Enamelled wire must not touch the sharp steel edges of a small motor's stator. This part covers the stator's inlet end and lines the upper half of its slots. Take z = 0 at the steel's inlet face, positive away from the steel.

- Steel: 8 mm high, four teeth 3.8 mm wide, yoke radius 6.7, slot openings 2.2 mm. The slots' outer radius falls from 11.8 to 11.4 mm across each pole, clockwise seen from the inlet; the shoes' outside falls from 13.5 to 12.7 mm.
- A second insulator enters from the far end.
- Coils: 54 turns of 0.335 mm wire a tooth, building up 2.2 mm, kept from sliding inward or outward.
- A 9.5 mm tube passes through the middle. The magnet's bore is 27.8 mm, and the rotor's end can come as near as z = 3.5.
- The winding may reach 120 °C.
- It is pushed on by hand and then bound by the winding; 200,000 a year.

At 120 °C the plastic must stay stiff, so this is PBT-GF30 V0, injection moulded. Its walls are 0.8 mm, about the least that the filled resin fills reliably.

An end plate 26 mm across covers the steel under the coils. Liners reach 3.7 mm down into the slots with 0.1 mm of play to the steel and 0.5° of taper. With equal liners from the far end, 0.6 mm stays open at mid-height, so the two never meet before they seat. The wire spans that gap about 0.9 mm clear of the steel's face.

Two guards rise 2.3 mm above the plate, just over the coils' 2.2 mm. The inner one is flat where the turns cross a tooth, which leaves about 3.6 mm between the guards for the end turns. Their tops lie at z = 3.1, clear of the rotor.

The liners follow the slots' uneven radius, so the part goes in one way up only. Nothing is undercut, and the mould parts on the plate's steel side.

CAD program (CadQuery, mm):

```python
"""Top insulator. An end plate on z = 0, with liners that reach down into the slots and guards that keep the coils in."""

from math import cos, radians, sin, sqrt, tan
import cadquery as cq

TUBE_FOOT_D = 10.6
POLES = 4
STATOR_R = 13.5
YOKE_R, SHOE_R, TOOTH_W, SLOT_GAP = 6.7, 11.8, 3.8, 2.2
SHOE_EASE = 0.8  # the gap tapers across each shoe, so the rotor parks in one place a pole, 5 degrees past its dead point
SLOT_EASE = SHOE_EASE / 2  # the slots taper with it, so the insulators fit the stack one way up only
SHEETS = 16
SHEET_T = 0.5
STACK_H = SHEETS * SHEET_T
LINER, LINER_PLAY, LINER_DEPTH, GUARD_T, GUARD_H = 0.8, 0.1, 3.7, 0.8, 2.3
LINED = LINER + LINER_PLAY
GUARD_FLAT = sqrt((YOKE_R + LINED) ** 2 - (TOOTH_W / 2 + LINED) ** 2)  # the inner guard is flat where the turns cross a tooth, from slot to slot


def polar(r, degrees):
    return (r * cos(radians(degrees)), r * sin(radians(degrees)))


def shoes(r, ease):
    """A round of radius r that drops by ease across each pole, toward the tip that the magnet meets first."""
    outline = cq.Workplane("XY").moveTo(*polar(r, -45))
    for pole in range(POLES):
        a = pole * 360 / POLES
        outline = outline.lineTo(*polar(r - ease, a - 45)).threePointArc(polar(r - ease / 2, a), polar(r, a + 45))
    return outline.close().val()


def slots(inset=0):
    """The four winding slots, smaller all round by inset, without their openings."""
    tooth = TOOTH_W + 2 * inset
    return (
        cq.Sketch()
        .face(shoes(SHOE_R - inset, SLOT_EASE))
        .circle(YOKE_R + inset, mode="s")
        .rect(3 * STATOR_R, tooth, mode="s")
        .rect(tooth, 3 * STATOR_R, mode="s")
        .vertices()
        .filter(lambda v: min(abs(v.Center().x), abs(v.Center().y)) < TOOTH_W)
        .fillet(0.4)
        .reset()
    )


def inner_guard(inset=0):
    """The outline of the guard round the yoke, smaller all round by inset."""
    flat = 2 * (GUARD_FLAT - inset)
    return cq.Sketch().circle(YOKE_R + LINED - inset).rect(flat, flat, mode="i")


part = (
    cq.Workplane("XY")
    .circle(STATOR_R - 0.5)
    .circle(TUBE_FOOT_D / 2 + 0.3)
    .extrude(LINER)
)

# each liner narrows by half a degree toward its end
draft = LINER_DEPTH * tan(radians(0.5))
for face in slots(LINER_PLAY):
    top = face.outerWire()
    end = top.offset2D(-draft, "intersection")[0].moved(cq.Location((0, 0, -LINER_DEPTH)))
    part = part.union(cq.Workplane(obj=cq.Solid.makeLoft([top, end])))

guard_plane = cq.Workplane("XY", origin=(0, 0, LINER))
outer_ring = cq.Sketch().circle(SHOE_R - LINED + GUARD_T).face(shoes(SHOE_R - LINED, SLOT_EASE), mode="s")
outer = guard_plane.placeSketch(outer_ring).extrude(GUARD_H)
inner = (
    guard_plane.placeSketch(inner_guard())
    .extrude(GUARD_H)
    .cut(cq.Workplane("XY", origin=(0, 0, LINER)).placeSketch(inner_guard(GUARD_T)).extrude(GUARD_H))
)
part = part.union(outer).union(inner)

open_slots = (
    slots(LINED)
    .parray(SHOE_R, 45, 360, POLES)
    .rect(4, SLOT_GAP)
    .reset()
    .clean()
)

result = part.cut(
    cq.Workplane("XY", origin=(0, 0, -STACK_H)).placeSketch(open_slots).extrude(2 * STACK_H)
)
```
